Left wall of a tipping flour bin that holds 13 kg. It must be washable, safe for food and kind to hands. 300 a year.

Datum: the wall's lower front corner; y rearward, z up.
- Front and back walls, at y = 0 and 250, are soldered inside it by laps 12 wide.
- The hopper's lip is soldered inside, up to z = 12.
- Roof and lid lie in a plane that falls 12 degrees rearward from z = 300 at the front. The lid's rims stand 14 above it, 0.5 mm inside this wall, and the lid turns on a 3 mm rivet at y = 141.3, z = 277.1.
- A steel arm is soldered to the outside, within 72 of the front and up to z = 224. It carries half the bin, about 65 N plus its own weight.
- The cabinet's wall is 28 mm away outside.

The wall is one flat sheet of 0.5 mm mild steel, tinned so that it solders readily and doesn't rust in the wash. The thin sheet is enough because its edges are held: laps at front and rear, the hopper's lip below and the arm outside. The neighbours bring all the laps, so this piece needs no folds for its seams.

Its upper edge follows the lid's slope. The flat sheet ends 14 mm above it, at z = 314 in front and 261 at the rear, and the rolled edge adds 1.5 mm. So the lid's rims are shielded and flour can't spill sideways as it is poured in. That edge is where hands go, so it is rolled to a bead 3 mm across, which also stiffens the mouth. The bead goes outward: inside, only 0.5 mm separates wall and lid. A 3.1 mm hole takes the lid's rivet.

The front wall ends at z = 300 and the back wall at 253, so above them stand 14 and 7.5 mm of this wall's upright edges, which a plain sheet would leave bare and sharp. Each therefore has a hem 5 wide, folded flat outward, from z = 295 to 311 in front and from 242 to 258 at the rear. It starts below the neighbour's top and ends 3 mm below the corner, clear of the bead, which itself stops 1.3 mm short of the corner. The sheet's corners are rounded to 1 mm, and lead-free solder covers them, the last 3 mm of edge and the bead's open ends, and is filed smooth. It also closes the hems all round, so that no flour or water gets in. Inside, it is kept flush, because the lid's rims pass 0.5 mm away.

The model, in FreeCAD:

```python
"""Left bin side, drawn from the bin's pivot axis and the middle of the sheet; the brief's datum is at y = -40, z = 165 here."""

from math import radians, tan

import FreeCAD as App
import Part
from FreeCAD import Vector

TIN = 0.5
ROLL_R = 1
BIN_W = 250
BIN_FRONT = -40
BIN_LOW = 165
BIN_HIGH = 465
LID_SLOPE = 12
LID_PIVOT = (143, 7)
LID_RIM = 14
HEM = 5
CORNER_R = 1  # ends before the bead begins
BIN_REAR = BIN_FRONT + BIN_W
BIN_EAVES = BIN_HIGH - BIN_W * tan(radians(LID_SLOPE))
X = Vector(1, 0, 0)


def roll_edge(middle, heading, toward, t, length):
    """A safe edge: the sheet ends at this middle line, and is rolled toward one side."""
    centre = middle + toward * (ROLL_R + t / 2)
    axis = heading.cross(toward)
    a = middle + toward * (t / 2) - axis * (length / 2)
    b = a + axis * length
    across = toward * -t
    section = Part.Face(Part.makePolygon([a, b, b + across, a + across, a]))
    return section.revolve(centre, axis, 270)


def hem(corner, way, s, t):
    """The upright edge below this corner, folded flat toward side s; it ends clear of the bead. The way is -1 in front, 1 at the rear."""
    low, high = corner.z - LID_RIM - HEM, corner.z - 2 * (ROLL_R + t)
    start = Vector(-s * t / 2, corner.y, low)
    end = Vector(s * 1.5 * t, corner.y, low)
    fold = Part.Arc(start, Vector(s * t / 2, corner.y + way * t, low), end).toShape()
    flap = Part.makePolygon([
        end,
        Vector(s * 1.5 * t, corner.y + way * (t - HEM), low),
        Vector(s * t / 2, corner.y + way * (t - HEM), low),
        Vector(s * t / 2, corner.y, low),
        start,
    ])
    return Part.Face(Part.Wire([fold, flap])).extrude(Vector(0, 0, high - low))


LID = App.Placement(Vector(0, BIN_FRONT, BIN_HIGH), App.Rotation(X, -LID_SLOPE))
s = -1
LID_RIVET = LID.multVec(Vector(s * BIN_W / 2, *LID_PIVOT))

mouth, eaves = Vector(0, BIN_FRONT, BIN_HIGH + LID_RIM), Vector(0, BIN_REAR, BIN_EAVES + LID_RIM)
outline = Part.makePolygon([
    Vector(-TIN / 2, y, z)
    for y, z in [
        (BIN_REAR, BIN_LOW),
        (eaves.y, eaves.z),
        (mouth.y, mouth.z),
        (BIN_FRONT, BIN_LOW),
        (BIN_REAR, BIN_LOW),
    ]
])
part = Part.Face(outline).extrude(X * TIN)
part = part.cut(Part.makeCylinder(1.55, TIN, Vector(-TIN / 2, LID_RIVET.y, LID_RIVET.z), X))
# the two upper corners
corners = [
    e for e in part.Edges
    if min(e.CenterOfMass.distanceToPoint(mouth), e.CenterOfMass.distanceToPoint(eaves)) < 1e-4
]
part = part.makeFillet(CORNER_R, corners)

# Lead-free solder, not drawn, closes the hems and rounds off the corners and the bead's ends
result = part.multiFuse([
    roll_edge((mouth + eaves) * 0.5, X.cross((eaves - mouth).normalize()), X * s, TIN, BIN_W + 3),
    hem(mouth, -1, s, TIN),
    hem(eaves, 1, s, TIN),
]).removeSplitter()
Part.show(result)
```
